Needed: a right-handed propeller for the ducted thrusters of a small ROV.

- Duct: 64 mm bore.
- Seat on the rotor: 14 mm across and 18 mm long, with a flat 6.1 mm from the axis. It starts at a shoulder 20 mm across and ends at a circlip.
- Drive: 0.13 N m at 3,500 rpm, continuous; up to 0.5 N m for a moment when jammed.
- Thrust: about 17 N at that speed, standing still. It also runs in reverse.
- The pilot must be able to change it on deck with circlip pliers.
- Fresh and sea water, weed, sand, now and then a piece of line.
- Three per vehicle, so 180 a year; it is a wearing part, and spares come on top.

Thrust and speed set the pitch. Between a 20 mm hub and 62 mm tips water passes through 27 cm², and 17 N needs 2.5 m/s there. A pitch of 50 mm at 3,500 rpm gives 2.9 m/s, which leaves room for slip. The tips run 1 mm clear of the duct.

Twisted blades are slow to mill, and 180 a year plus spares pay for a simple mould. I use polypropylene with 30% glass: stiff, and it takes up hardly any water.

Three blades of 76° each don't overlap, so the mould opens straight along the axis. Their section is a lens, the same in both directions for reverse. Along the axis it is 3.8 mm thick at the root and 1.1 mm at the tip.

The hub is straight for 6 mm each side of its middle, and tapers by 1° only beyond, for release. The mould parts along the blades, whose edges lie 5 mm above and below that middle, so a taper that began at the middle would leave undercuts of up to 0.09 mm beside them. The bore has 0.7° of draft and narrows to about 14.2 mm, so it slides off by hand. Its flat carries the torque.

The part in FreeCAD (millimetres):

```python
"""Right propeller. z runs along the rotor's axis: its shoulder is at z = 51, the circlip at z = 69."""

from math import cos, radians, sin, tan

import FreeCAD as App
import Part
from FreeCAD import Vector

Z = Vector(0, 0, 1)


def polar(radius, angle, z=0):
    return Vector(radius * cos(radians(angle)), radius * sin(radians(angle)), z)


def both_sides(corners):
    return [*corners, *[(-c[0], *c[1:]) for c in reversed(corners)]]


PROP_D, PROP_PITCH, PROP_HUB, PROP_Z, PROP_L, PROP_SEAT, PROP_FLAT = 62, 50, 20, 51, 18, 14, 6.1  # 17 N and 0.12 N m at 3500 rpm
PROP_MID = PROP_Z + PROP_L / 2
PROP_STRAIGHT = 6  # the hub tapers only beyond this distance from its middle: the mould parts along the blades, within it
PROP_BLADE = both_sides([(10, PROP_D / 2 - 0.1, 3.8, 1.1), (24, 29.8, 2.7, 0.9), (33, 27, 1.6, 0.8), (38, 22, 0.8, 0.8)][::-1])  # angle, radius, height at hub and rim: a lens section


def profile(angle, z, corners):
    """A closed outline in the plane through the axis at this angle, from radii and heights above z."""
    points = [polar(radius, angle, z + height) for radius, height in corners]
    return Part.makePolygon(points + points[:1])


root = PROP_HUB / 2 - 1
sections = []
for angle, radius, thick, thin in sorted(PROP_BLADE):
    z = PROP_MID + PROP_PITCH * angle / 360  # on the screw surface
    sections.append(profile(angle, z, [(root, -thick / 2), (radius, -thin / 2), (radius, thin / 2), (root, thick / 2)]))
blade = Part.makeLoft(sections, True, False, False, 8)

end = PROP_HUB / 2 - (PROP_L / 2 - PROP_STRAIGHT) * radians(1)  # the hub's radius at both ends, after a taper of 1 degree
outline = profile(60, PROP_MID, [(0, -PROP_L / 2), (end, -PROP_L / 2), (PROP_HUB / 2, -PROP_STRAIGHT), (PROP_HUB / 2, PROP_STRAIGHT), (end, PROP_L / 2), (0, PROP_L / 2)])
hub = Part.Face(outline).revolve(Vector(0, 0, 0), Z, 360)
blades = [blade.rotated(Vector(0, 0, 0), Z, angle) for angle in (0, 120, 240)]
propeller = hub.multiFuse(blades).removeSplitter()

# the D-shaped seat narrows upwards by 0.7 degrees, on its flat too
draft = PROP_L * tan(radians(0.7))
seat_radius = PROP_SEAT / 2 + 0.3
flat = PROP_FLAT + 0.3
seat = Part.makeCone(seat_radius, seat_radius - draft, PROP_L, Vector(0, 0, PROP_Z))
beyond_flat = Part.makePolygon([
    Vector(flat, -PROP_SEAT / 2, PROP_Z),
    Vector(flat + 2, -PROP_SEAT / 2, PROP_Z),
    Vector(flat + 2, -PROP_SEAT / 2, PROP_Z + PROP_L),
    Vector(flat - draft, -PROP_SEAT / 2, PROP_Z + PROP_L),
    Vector(flat, -PROP_SEAT / 2, PROP_Z),
])
seat = seat.cut(Part.Face(beyond_flat).extrude(Vector(0, PROP_SEAT, 0)))

result = propeller.cut(seat).removeSplitter()
Part.show(result)
```
